A welding positioner's turning frame needs a mark that shows its zero position. The pointer stands on a fixed steel deck, 25 mm thick, in a tapped M10 hole. Above it passes a lug of the turning disc, whose underside is 55 mm over the deck. At zero, a 5 mm hole in that lug stands exactly over the M10 hole, and a fitter drops a pin through it to meet the pointer. The pointer carries no load beyond that touch, but sits among weld spatter and grinding dust and must stay readable for years. It has to go in and out with simple tools. We build 60 machines a year, with one pointer each.

Everything here is round about the M10 hole's axis, so the pointer is turned from bar. Stainless 303 cuts freely and needs no paint, which would blur the point.

The M10 stud is 16 mm long and stays inside the 25 mm deck. Above it a 20 mm body gives a shoulder that seats square on the deck. No thread can be cut full right up to a shoulder, and its run-out, up to 2.5 pitches or 3.8 mm long, would jam in the tapped hole first. So the stud has a groove 4 mm wide and 7.7 mm across just under the shoulder, which leaves 12 mm for the thread. The body rises 36 mm, then tapers over 12 mm to a flat 2 mm across. At 48 mm in all, the tip stays 7 mm below the passing lug. Against a 5 mm pin, the small tip makes an offset easy to see.

A 5.2 mm hole through the body, 18 mm up, takes a tommy bar for tightening, so no flats have to be milled.

The model, in OpenSCAD:

```openscad
// Zero pointer.

$fn = 96;

eps = 0.01;

ZERO_POINTER = [
    [0, -16], [4, -16], [5, -15], [5, -4], [3.85, -4], [3.85, 0],
    [10, 0], [10, 36], [1, 48], [0, 48]
];  // the groove under the shoulder takes the thread's run-out

module drill(d, depth) {
    translate([0, 0, -depth - eps])
        cylinder(d = d, h = depth + 2 * eps);
}

difference() {
    rotate_extrude() polygon(ZERO_POINTER);
    translate([0, 10, 18]) rotate([-90, 0, 0]) drill(5.2, 20);  // for a tommy bar
}
```
